This piece closes the top of a guide robot's body, round its turning neck. The datum is the neck's axis at the top of the plate that carries the neck.

- Neck: 56 mm diameter, turns 60° each way. The gap round it should be 3 to 6 mm.
- Plate: 6 mm thick, with 4.5 mm holes 75 mm ahead of and 45 mm behind the axis, each at 92 mm to both sides. Screws can only come from below.
- A belt drive under the cap stands 96 mm high, from 66 to 96 mm behind the axis.
- The outside rises to the rear at 20.5°, from 83 mm above the plate at the front. It meets front shell, side panels and hatch with seams of 0.5 to 1.5 mm.
- A dark line and a light strip, 1.5 mm thick, run round it below the surface.
- Visitors rest their hands on it: allow 200 N downward.
- Indoors, painted to match. Twenty are needed a year.

Screws come only from below, so the cap must bring its own fixings down to the plate. Four tapered posts grow from the underside of the crown, about 100 mm long in front and 150 behind. They are 14 mm across at the foot and take M4 threaded inserts, into which the screws run from below. Even if one post took all 200 N, its foot would see 200/134 mm² = 1.5 MPa.

Long posts inside a curved shell suit nylon powder printing, which needs no tool for 20 a year. PA12 also takes filler and paint.

The wall is 5 mm, which leaves 3 under the 2 mm grooves for line and light. The neck's hole is 66 mm wide, so 5 mm stay free all round. A rounded rim and a shallow U-shaped furrow, 2 mm deep, shape the top. One 6 mm hole leads the light's wires inside.

CAD program (CadQuery, mm):

```python
"""Shoulder cap.

Drawn where it sits on the robot: x forward, y to the left, z up from the floor.
The neck's axis at the top of its plate lies at x = -90, y = 0, z = 1040.
"""

import math
import cadquery as cq

THICK_WALL = 5  # side panels, hip shell and cap, which carry grooves
SEAM = 1  # gap between two shells
SLOT_Z1 = 212
FRONT_X, FRONT_LEAN = 304, 14.5  # the front plane at the top of the slot
SIDE_Y, SIDE_TAPER, SIDE_LEAN = 221, 7, 2.5  # the side plane at x = 0 and the top of the slot
BACK_FULL = 0.56  # how full the round back is: 0.55 is an ellipse
BACK_ROWS = [(170, -316), (215, -317), (250, -311), (285, -298), (325, -283), (380, -269), (450, -260), (550, -251), (700, -240), (850, -231), (1000, -224), (1250, -213)]  # z, x of the back
TANGENT_ROWS = [(170, 0), (380, 0), (600, -18), (1250, -100)]  # z, x where the flat side runs into the back
ROLL_V, ROLL_R, ROLL_ANGLE = 886, 80, 54  # where the front rolls into the shoulder, measured up its slope
TOP_X, TOP_Z, TOP_SLOPE = 35, 1123, 20.5  # the shoulder's plane
RIM_W, RIM_H, RIM_STEP = 13, 18, 4
CROWN = [(60, 1113), (-90, 1174), (-240, 1226)]  # x, z of the shoulder's crown
FURROW, FURROW_W, FURROW_DEEP = [(22, 110), (-178, 86, 80)], 10, 2  # the U round the neck: x, y, corner radius of its outer edge
HATCH_HIGH, HATCH_RISE = (-48, 1029), 21  # x, z of the hatch's corner
HATCH_TOP = 1084  # the hatch's upper edge levels out at the back
CAP_SEAM = [(12, 1114), (-22, 1094), (-66, 1056)]
DARK_OUTER = [(-400, 294), (20, 277), (175, 279, 24), (5, 1081, 34), (-400, 1275)]
DARK_INNER = [(-400, 304), (20, 287), (162, 289, 14), (-4, 1073, 24), (-400, 1212)]
LIGHT_OUTER = [(-400, 403), (56, 403, 26), (-25, 1036, 40), (-400, 1180)]
LIGHT_INNER = [(-400, 413), (45, 413, 16), (-34, 1029, 30), (-400, 1169)]
GROOVE = 2
NECK_X, NECK_D, NECK_GAP = -90, 56, 5
INSERT = {3: 5, 4: 8}  # length of the heat-set insert; its hole is 1 wider than the thread
NECK_PLATE_Z = (1034, 1040)
CAP_POSTS = [(-15, 92), (-135, 92)]
UP = (0, 0, 1)
LEFT = (0, 1, 0)


def sin(degrees):
    return math.sin(math.radians(degrees))


def cos(degrees):
    return math.cos(math.radians(degrees))


def tan(degrees):
    return math.tan(math.radians(degrees))


def both_y(points):
    """Points (x, y, ...) and their twins across y = 0, in the order of an outline."""
    return [*points, *((p[0], -p[1], *p[2:]) for p in points[::-1])]


def outline(workplane, points):
    """The closed wire through corners (x, y) or (x, y, radius)."""
    spots, corners = [cq.Vector(p[0], p[1]) for p in points], []
    for k, point in enumerate(points):
        here = spots[k]
        if len(point) < 3 or not point[2]:
            corners.append([here])
            continue
        back, on = (spots[k - 1] - here).normalized(), (spots[(k + 1) % len(spots)] - here).normalized()
        half = back.getAngle(on) / 2
        reach = point[2] / math.tan(half)
        corners.append([here + back * reach, here + (back + on).normalized() * (point[2] / math.sin(half) - point[2]), here + on * reach])
    last = corners[0][0]
    wire = workplane.moveTo(last.x, last.y)
    for corner in corners:
        if (corner[0] - last).Length > 1e-6:
            wire = wire.lineTo(corner[0].x, corner[0].y)
        if len(corner) == 3:
            wire = wire.threePointArc(corner[1], corner[2])
        last = corner[-1]
    return wire.close()


def across(points):
    """An outline (x, z), drawn out through the robot's whole width."""
    return outline(cq.Workplane("XZ", origin=(0, 400, 0)), points).extrude(800)


def curve(rows, at):
    """A smooth value between rows (place, value), which never overshoots them."""
    places, values = [r[0] for r in rows], [r[1] for r in rows]
    rates = [(values[k + 1] - values[k]) / (places[k + 1] - places[k]) for k in range(len(rows) - 1)]
    slopes = [rates[0], *(2 * p * q / (p + q) if p * q > 0 else 0 for p, q in zip(rates, rates[1:])), rates[-1]]
    k = min(max(sum(place <= at for place in places) - 1, 0), len(rows) - 2)
    step = places[k + 1] - places[k]
    t = (at - places[k]) / step
    return (1 + 2 * t) * (1 - t) ** 2 * values[k] + t * (1 - t) ** 2 * step * slopes[k] + t * t * (3 - 2 * t) * values[k + 1] + t * t * (t - 1) * step * slopes[k + 1]


FRONT = cq.Plane((FRONT_X, 0, SLOT_Z1), LEFT, (cos(FRONT_LEAN), 0, sin(FRONT_LEAN)))  # u to the left, v up the slope
FRONT_END_V = ROLL_V + ROLL_R * sin(ROLL_ANGLE)


def side_y(x, z):
    return SIDE_Y + x * tan(SIDE_TAPER) - (z - SLOT_Z1) * tan(SIDE_LEAN)


def back_point(t, x0, y0, back):
    """The left half of the round back: t runs from 0 at (x0, y0), where it leaves the side, to 1 in the middle."""
    start, end, corner = cq.Vector(x0, y0), cq.Vector(back, 0), cq.Vector(back, y0 - (x0 - back) * tan(SIDE_TAPER))
    poles = [start, start + (corner - start) * BACK_FULL, end + (corner - end) * BACK_FULL, end]
    return sum((p * w for p, w in zip(poles, ((1 - t) ** 3, 3 * t * (1 - t) ** 2, 3 * t * t * (1 - t), t ** 3))), cq.Vector())


def hull_point(t, z):
    x0 = curve(TANGENT_ROWS, z)
    return back_point(t, x0, side_y(x0, z), curve(BACK_ROWS, z)) + cq.Vector(0, 0, z)


def normal(t, z):
    return (hull_point(t + 0.001, z) - hull_point(t - 0.001, z)).cross(hull_point(t, z + 1) - hull_point(t, z - 1)).normalized()


def sunk(t, z, depth):
    """The point at the same height that lies depth under the hull's surface."""
    out = normal(t, z)
    level = cq.Vector(out.x, out.y)
    return hull_point(t, z) - level * (depth / level.Length ** 2)


def tangent_plane(x, z, side=1):
    """The plane that touches the round back at x and z."""
    t = min((k / 500 for k in range(501)), key=lambda t: abs(hull_point(t, z).x - x))
    at, out = hull_point(t, z), normal(t, z)
    out = cq.Vector(out.x, side * out.y, out.z)
    return cq.Plane((at.x, side * at.y, z), cq.Vector(UP).cross(out), out)


def flipped(point):
    return cq.Vector(point.x, -point.y, point.z)


def back_edge(left):
    """The round back through points of its left half."""
    points = left + [flipped(p) for p in left[-2::-1]]
    return cq.Edge.makeSpline(points, parameters=list(range(len(points))))


def horseshoe(left, tip):
    return cq.Wire.assembleEdges([
        cq.Edge.makeLine(tip, left[0]),
        back_edge(left),
        cq.Edge.makeLine(flipped(left[0]), flipped(tip)),
        cq.Edge.makeLine(flipped(tip), tip),
    ])


def shoulder_ring(below, depth):
    """The hull's outline, depth under the skin, in a plane that lies below the shoulder's."""
    left, tip_x = [], 70 + depth

    def height(x):
        return TOP_Z + (TOP_X - x) * tan(TOP_SLOPE) - below

    for k in range(11):
        point = cq.Vector()
        for _ in range(8):
            point = sunk(k / 10, height(point.x), depth)
        left.append(cq.Vector(point.x, point.y, height(point.x)))
    return horseshoe(left, cq.Vector(tip_x, side_y(tip_x, height(tip_x)) - depth / cos(SIDE_TAPER), height(tip_x)))


def shoulder_wall(depth, below):
    """The hull under the shoulder, depth under the skin."""
    return cq.Workplane(obj=cq.Solid.makeLoft([shoulder_ring(b, depth) for b in (170 + depth, 95, below)]))


def under_crown(depth):
    a, b, c = ((x, z - depth) for x, z in CROWN)
    return (
        cq.Workplane("XZ", origin=(0, 400, 0))
        .moveTo(*a)
        .threePointArc(b, c)
        .lineTo(c[0], c[1] - 150)
        .lineTo(a[0], a[1] - 150)
        .close()
        .extrude(800)
    )


def shoulder():
    """The cap's outer body: wall, rounded rim, and the crown that stands on it."""
    rim = cq.Solid.makeLoft([shoulder_ring(RIM_STEP + RIM_H * (1 - sin(a) / sin(75)), RIM_W * (1 - cos(a)) / (1 - cos(75))) for a in range(0, 76, 15)])
    block = cq.Solid.extrudeLinear(cq.Face.makeFromWires(shoulder_ring(RIM_STEP + 2, RIM_W + 1)), cq.Vector(0, 0, 20))
    crown = cq.Workplane(obj=block).intersect(under_crown(0))
    return shoulder_wall(0, RIM_STEP + RIM_H).union(cq.Workplane(obj=rim)).union(crown)


DARK_LINE, LIGHT_LINE = DARK_OUTER + DARK_INNER[::-1], LIGHT_OUTER + LIGHT_INNER[::-1]
LIGHT_PORTS = {"low": (-88, 408), "high": (-76, 1050)}  # x, z of the holes for the strips' leads


def hatch_edge(gap=0):
    """The hatch's upper edge from the side, grown by a gap: its corner, its knee and its back end."""
    x, z = HATCH_HIGH
    knee = (x + gap - (HATCH_TOP - z) / tan(HATCH_RISE), HATCH_TOP + gap, 60)
    return [(x + gap, z + gap), knee, (-400, HATCH_TOP + gap)]


def cap_outline():
    """The cap from the side: its front lies over the cut end of the front shell."""
    lap = [FRONT.toWorldCoords((0, FRONT_END_V + SEAM / 2, ROLL_R * (cos(ROLL_ANGLE) - 1) + w)) for w in (2, -24)]
    (high, *far), end_x = hatch_edge(SEAM), CAP_SEAM[-1][0] - SEAM
    seam = [(x - SEAM, z + SEAM) for x, z in CAP_SEAM]
    return [(lap[0].x + 20, 1300), *((p.x, p.z) for p in lap), *seam, (end_x, high[1] + (high[0] - end_x) * tan(HATCH_RISE)), *far, (-400, 1300)]


plate, ((tip, wide), (back, narrow, bend)), end = NECK_PLATE_Z[1], FURROW, 0.4 * FURROW_W
furrow = both_y([(back + FURROW_W, narrow - FURROW_W + 1, bend - FURROW_W), (tip, wide - FURROW_W, end), (tip, wide, end), (back, narrow, bend)])

cap = (
    shoulder()
    .intersect(across(cap_outline()))
    .cut(shoulder_wall(THICK_WALL, RIM_H - 2))
    .cut(shoulder_wall(RIM_W + 4, -12).intersect(under_crown(THICK_WALL)))
)

collar = shoulder_wall(GROOVE, RIM_H - GROOVE)
for line in (DARK_LINE, LIGHT_LINE):
    cap = cap.cut(across(line).cut(collar))

top = cq.Workplane("XY", origin=(0, 0, TOP_Z - 20))
cap = cap.cut(outline(top, furrow).extrude(1300 - (TOP_Z - 20)).cut(under_crown(FURROW_DEEP)))
cap = cap.cut(cq.Workplane("XY", origin=(NECK_X, 0, TOP_Z)).circle(NECK_D / 2 + NECK_GAP).extrude(1300 - TOP_Z))

for x, y in both_y(CAP_POSTS):  # posts down to the neck plate
    post = cq.Workplane(obj=cq.Solid.makeCone(7, 11, 200, cq.Vector(x, y, plate), cq.Vector(UP)))
    cap = cap.union(post.intersect(under_crown(3)))
cap = cap.cut(
    cq.Workplane("XY", origin=(0, 0, plate))
    .pushPoints(both_y(CAP_POSTS))
    .circle((4 + 1) / 2)
    .extrude(INSERT[4] + 3)
)

port = cq.Workplane(tangent_plane(*LIGHT_PORTS["high"], -1))
cap = cap.cut(port.workplane(offset=-10).circle(6 / 2).extrude(11))

result = cap
```
